The floor wiper of our scrubber dryer swings 30° each way about an upright axis, and this part is the fixed housing of that pivot. Datum: the centre of the steel box beam, 40 × 40 × 2 mm, that crosses the machine and holds the housing upright. A 16 mm pin turns in two plastic flanged sleeves, bore 16, outside 18, 11 mm long under a 1 mm collar of 24 mm diameter. The sleeves are pressed in, one from each end. If the wiper is caught, the drives push on it with 560 N, level, 106 mm below the datum. The place is wet and the swing is slow. The beam may be drilled and welded. We need 1,500 a year.

The load acts far below the beam, so the distance between the sleeves matters most. I make the tube 56 mm long, which puts their middles 45 mm apart. The lower one then takes 560 × (106 + 22.5) / 45 = 1,600 N, or 1,600 / (16 × 11) = 9 MPa.

The tube is 28 mm outside and 18 mm inside. It passes right through the beam and stands out 8 mm above and below, so it can be welded to both walls. Each end gives the sleeve's collar a face 27 mm across to sit on.

S235 welds to the beam without trouble. Bare, it would rust in this wet place, so it is painted together with the beam. Plugs with a 25 mm head keep the paint off the bore and off the end faces where the 24 mm collars sit, and both are greased before the sleeves go in. The part is turned from tube, with 0.2 mm left in the bore. The welds lie 8 mm from the ends, round the sleeves' seats, and draw the bore in. So it is reamed to 18 H7 after welding, in one pass so that both sleeves line up. A 0.3 mm chamfer at each end leads them in, and the outer edges are chamfered by 0.5 mm.

The part in CadQuery (millimetres):

```python
"""King tube, with its bore as reamed. Its lower end lies on z = 0, so the datum, the beam's centre, is at z = 28."""

import cadquery as cq

PIVOT_TUBE = 28
KING_TUBE = 56


def turned(*profile):
    """A round piece about z from its profile of (diameter, z)."""
    return (
        cq.Workplane("XZ")
        .polyline([(d / 2, z) for d, z in profile])
        .close()
        .revolve(360, (0, 0), (0, 1))
    )


length = KING_TUBE

result = turned(
    (18.6, 0),
    (PIVOT_TUBE - 1, 0),
    (PIVOT_TUBE, 0.5),
    (PIVOT_TUBE, length - 0.5),
    (PIVOT_TUBE - 1, length),
    (18.6, length),
    (18, length - 0.3),
    (18, 0.3),
)
```
